- Presses a 25 mm round tube with a 2 mm wall against a flat plate, so that it can be slid and set again by hand.
- Datum: the plate's face, on which the tube lies. The plate has four M5 threads, 38 mm apart across the tube and 32 mm along it.
- One clamp holds a support leg: 600 N along the tube must not make it slip. The other holds an aerial's metal sleeve of the same diameter.
- The tube must not be crushed if someone overtightens the screws.
- Outdoors, 20 a year.

To hold 600 N with a friction of 0.15 on two sides, the clamp must press with 600 / 0.3 = 2 kN. That is only 500 N for each M5 screw, so crushing is the greater worry.

I mill a 50 x 50 mm block from 6061-T6 flat bar, with a U-shaped groove 25.3 mm wide, whose top is 25 mm above the plate. The round bottom backs the upper half of the tube, and the straight sides keep it from spreading by more than 0.3 mm. They don't open when the screws are loosened, so the groove needs that clearance: in one of just 25 mm, a tube that is 0.1 mm over size jams and can't be slid by hand.

The block is 29.5 mm thick and stands 0.5 mm off the plate when it first touches the tube. That gap gives the screws something to pull on. Once it closes, the block sits on the plate and the tube can't be flattened further.

There are 5 mm of metal over the groove and 3.6 mm between groove and screw holes. The block is tumbled, as hands use it.

CAD program (CadQuery, mm):

```python
"""Tube clamp. Presses a 25 mm tube against the plate that lies on z = 0."""

import cadquery as cq

LEG_TUBE = 25
CLEAR = {3: 3.4, 4: 4.5, 5: 5.5, 6: 6.6, 8: 9}
CLAMP_W, CLAMP_H, CLAMP_GAP, CLAMP_SCREWS = 50, 29.5, 0.5, (38, 32)
CLAMP_GROOVE = LEG_TUBE + 0.3  # wide enough for a tube slightly over size to slide

groove = (
    cq.Workplane("XZ")
    .moveTo(-CLAMP_GROOVE / 2, 0)
    .lineTo(-CLAMP_GROOVE / 2, LEG_TUBE - CLAMP_GROOVE / 2)
    .threePointArc((0, LEG_TUBE), (CLAMP_GROOVE / 2, LEG_TUBE - CLAMP_GROOVE / 2))  # its top meets the tube's
    .lineTo(CLAMP_GROOVE / 2, 0)
    .close()
    .extrude(CLAMP_W / 2, both=True)
)

clamp = (
    cq.Workplane("XY", origin=(0, 0, CLAMP_GAP))
    .box(CLAMP_W, CLAMP_W, CLAMP_H, centered=(True, True, False))
    .cut(groove)
    .faces(">Z")
    .workplane(origin=(0, 0, 0))
    .rarray(*CLAMP_SCREWS, 2, 2)
    .hole(CLEAR[5], CLAMP_H)
)

result = clamp
```
